A hydraulic valve bank has to hang on the side of a demolition machine's turret, but the turret's plate is narrower than the bank.

- Datum: the middle of the bank's mounting face.
- Bank: 240 mm long. Four M8 screws at ±100 along and ±48 up; its feet are 12 mm thick and 22 wide, in line with the screws. Screws are M8 × 20, driven from outside.
- Turret plate: 10 mm S355, upright and flat. Behind the bank it reaches 76 mm to the plus side; on the other its edge slopes, from about 84 mm at the upper screws to 115 at the lower.
- Mass with fittings about 10 kg; allow 10 g shocks, so 1 kN.
- Wet and dusty; the bank is changed in the yard.
- Quantity: 150 a year.

The screws at +100 mm lie 24 mm beyond the turret plate, so the bank needs a base of its own. This one is a flat frame, 222 × 118 mm, laser-cut from 10 mm S355 and welded to the plate's outer face.

Its bars are 22 mm wide, like the valve's feet, and the corners are rounded to 11 mm round the screws. The 178 × 74 mm window saves about 1 kg and lets the inner edges be welded to the turret plate as well as the outer ones.

The M8 × 20 screws pass 12 mm of foot and hold in 8 mm of thread, one diameter, so no loose nuts are needed behind the plate. In a 10 g shock, two screws load the overhanging bars with 500 N at 24 mm: 12 Nm over both, or 16 MPa.

The part in CadQuery (millimetres):

```python
"""Valve bracket. A frame on the turret plate (the cheek), which is too narrow for the valve bank.

Z = 0 is the frame's back, on the turret plate's outer face; the bank's mounting face lies at Z = 10.
"""

import cadquery as cq

CHEEK_T = 10
VALVE_SECTIONS = 5
VALVE_PITCH = 32
VALVE_END = 40
VALVE_FOOT_R = 11
VALVE_END_X = (VALVE_SECTIONS * VALVE_PITCH + VALVE_END) / 2
VALVE_HOLES = [(s * VALVE_END_X, y) for s in (-1, 1) for y in (-48, 48)]


x, y = VALVE_HOLES[-1]
window = (
    cq.Workplane("XY")
    .rect(2 * (x - VALVE_FOOT_R), 2 * (y - VALVE_FOOT_R))
    .extrude(CHEEK_T)
    .edges("|Z")
    .fillet(VALVE_FOOT_R)
)
bracket = (
    cq.Workplane("XY")
    .rect(2 * (x + VALVE_FOOT_R), 2 * (y + VALVE_FOOT_R))
    .extrude(CHEEK_T)
    .edges("|Z")
    .fillet(VALVE_FOOT_R)
    .cut(window)
    .faces(">Z")
    .workplane(origin=(0, 0, CHEEK_T))
    .pushPoints(VALVE_HOLES)
    .hole(8)
)

result = bracket
```
